When a training quadcopter hits a wall, this piece takes the blow for one propeller. It is the lower part of the guard, and it reaches out from beneath the motor.

Take the motor's axis as origin, x outward along the arm, and the arm's flat underside as height zero. The arm ends in a 25 mm pad. The motor's four M3 screws come through on a 16 mm circle at 45 degrees to x, inside sleeves of 5 mm outside diameter, whose 4 mm barrels bear on the arm and whose 8 mm flanges hold this piece up. Three posts, 5.5 mm across flats with M3 threads, stand at 90 mm radius, at 0 and ±67 degrees, their feet at height zero. At the outer two, neighbouring guard strips lap underneath with their top faces at -2 mm.

The blades sweep 62 mm radius, 19 mm up. The aircraft weighs 1.14 kg and may meet a wall at 1.2 m/s, corner-on or flat, without a blade touching. Pupils should see through the guard. 6,000 a year.

It has to be see-through and to bend without shattering, which points to polycarbonate. I rout it from 4 mm sheet and mill its underside where it thins.

A spoke runs from a 27.5 mm pad under the motor to a lobe 9.5 mm wide at 90 mm radius. The spoke tapers from 16 mm at the motor's axis to 11 mm at 55 mm out, since bending grows toward the motor. Where it meets the lobe the corners have a 9 mm radius.

The lobe must be 2 mm thick at its ends for the strips below. It gets there by a ramp between 17 and 60 mm either side of the spoke's centre line; a step would bend first. Bosses of 11 mm surround the outer two post holes, and 5.2 mm holes clear the sleeves.

The knock carries 0.5 x 1.14 x 1.2² = 0.82 J. My estimate for slightly more, 0.88 J, is 63 MPa against a yield of 65, with 5 mm left to the blades. That needs testing.

The model, in CadQuery:

```python
"""Guard support. Drawn underside up."""

import math
import cadquery as cq

ARM_ANGLES = (45, 135, 225, 315)  # the motor's four screws, from x
CLEAR_T = 2
SUPPORT_T = 4  # the guard's spokes
M3_CUT = 3.4
LOBE_R, LOBE_SWEEP, BAND = 90, 67, 9.5
SUPPORT_PAD_D, SUPPORT_HOLE = 27.5, 4.5
LIMITER_HOLE = 5.2
BOSS_D, SPOKE_W, SPOKE_R = 11, 11, 9
SPOKE_ROOT_W, SPOKE_TAPER_L = 16, 55  # under the blade the spoke widens toward the motor
RAMP_FROM, RAMP_TO = 17, 60  # this far to each side of the spoke, the lobe's underside rises until the lobe is CLEAR_T thick
FOOT_PCD = 16


def polar(r, angle):
    return r * math.cos(math.radians(angle)), r * math.sin(math.radians(angle))


def both_sides(half):
    """The corners of an outline that is symmetric about its x axis, from those on the +y side."""
    return [(x, -y) for x, y in half] + half[::-1]


FOOT_HOLES = [polar(FOOT_PCD / 2, angle) for angle in ARM_ANGLES]
LOBE_POSTS = [polar(LOBE_R, angle) for angle in (-LOBE_SWEEP, 0, LOBE_SWEEP)]


def band(r, sweep, bosses):
    """A strip of the guard along an arc, swelling to a boss at each end."""
    inner, outer = r - BAND / 2, r + BAND / 2
    return (
        cq.Workplane("XY")
        .moveTo(*polar(inner, -sweep))
        .threePointArc((inner, 0), polar(inner, sweep))
        .lineTo(*polar(outer, sweep))
        .threePointArc((outer, 0), polar(outer, -sweep))
        .close()
        .extrude(SUPPORT_T)
        .pushPoints(bosses)
        .circle(BOSS_D / 2)
        .extrude(SUPPORT_T)
        .edges("|Z")
        .fillet(6)
    )


lobe = band(LOBE_R, LOBE_SWEEP, LOBE_POSTS[::2])

corners = both_sides([(0, SPOKE_ROOT_W / 2), (SPOKE_TAPER_L, SPOKE_W / 2), (LOBE_R, SPOKE_W / 2)])
outline = (
    cq.Sketch()
    .polygon(corners + corners[:1])
    .vertices(
        cq.selectors.BoxSelector(
            (SPOKE_TAPER_L - 1, -SPOKE_W, -1), (SPOKE_TAPER_L + 1, SPOKE_W, 1)
        )
    )
    .fillet(100)
)
spoke = cq.Workplane("XY").placeSketch(outline).extrude(SUPPORT_T)
pad = cq.Workplane("XY").circle(SUPPORT_PAD_D / 2).extrude(SUPPORT_T)

# the corners where the spoke meets the pad and the lobe
support = (
    lobe.union(spoke)
    .union(pad)
    .edges("|Z")
    .filter(lambda e: abs(e.Center().y) < SPOKE_ROOT_W and abs(e.Center().x - SPOKE_TAPER_L) > 10)
    .fillet(SPOKE_R)
)

# a long ramp, so that a knock on the lobe finds no step to bend it at
ramp = (
    cq.Workplane("YZ")
    .polyline([(RAMP_FROM, SUPPORT_T), (RAMP_TO, CLEAR_T), (LOBE_R, CLEAR_T), (LOBE_R, SUPPORT_T)])
    .close()
    .extrude(LOBE_R + BAND)
)
support = support.cut(ramp).cut(ramp.mirror("XZ"))

support = (
    support.copyWorkplane(cq.Workplane("XY", origin=(0, 0, SUPPORT_T)))
    .pushPoints(LOBE_POSTS)
    .hole(M3_CUT)
    .pushPoints(FOOT_HOLES)
    .hole(LIMITER_HOLE)
    .pushPoints([(0, 0)])
    .hole(SUPPORT_HOLE)
)

result = support
```
